The sterile sleeve of a surgical light's handle slides on to a fixed post and must lock there, yet come off with a press of the thumb. This part is the lock. Distances are from the post's axis, outward.

- Post: a cross bore of 9 mm, narrowing to 8.2 mm from 10 mm outward.
- Spring: 7 mm outside, 5.6 mm inside. It stands on a screw 6 mm beyond the axis and needs 14 mm of length at rest and at least 6 mm when pressed.
- Sleeve: its wall lies from 13.8 to 16.6 mm, with an 8.5 mm hole. Its mouth, flared to 16 mm inside, must push the part in by itself as the sleeve slides on.
- Load: 55 N along the post.
- Wiped with disinfectant.
- 600 a year.

The pin is a small stepped turning that gets wet, so I make it from 303 stainless bar in one lathe job: button first, then stem.

The button is 8 mm in diameter and ends 18.2 mm out, 1.6 mm proud of the sleeve, so a thumb finds it. Its last 2.6 mm is a 45 degree cone. The sleeve's flared mouth meets that cone and drives the pin in. Full diameter stands in the sleeve's wall for 1.8 mm, and 55 N on 8 × 1.8 mm is 3.8 MPa. Pressed by about 2 mm, only the cone is left in the hole, and pulling the sleeve pushes it the rest of the way.

A flange of 8.8 mm, 2 mm thick, stops against the step in the bore and keeps the pin in. Behind it a 4 mm stem guides the spring. The stem meets the screw after 5 mm, when the spring still has 9 mm, so it is never crushed solid.

The part in CadQuery (millimetres):

```python
"""Catch pin. A button with a flange that keeps it in, and a stem that guides its spring and ends its stroke."""

import cadquery as cq

CATCH_D = 8
CATCH_TIP = 18.2
CATCH_LEAD = 2.6
CATCH_SEAT = 10
CATCH_FLOOR = -6
CATCH_STROKE = 5

r, stem = CATCH_D / 2, CATCH_FLOOR + CATCH_STROKE

# outline of (radius, z)
result = (
    cq.Workplane("XZ")
    .polyline([(0, stem), (2, stem), (2, CATCH_SEAT - 2), (r + 0.4, CATCH_SEAT - 2), (r + 0.4, CATCH_SEAT), (r, CATCH_SEAT), (r, CATCH_TIP - CATCH_LEAD),
               (r - CATCH_LEAD, CATCH_TIP), (0, CATCH_TIP)])
    .close()
    .revolve(360, (0, 0, 0), (0, 1, 0))
)
```
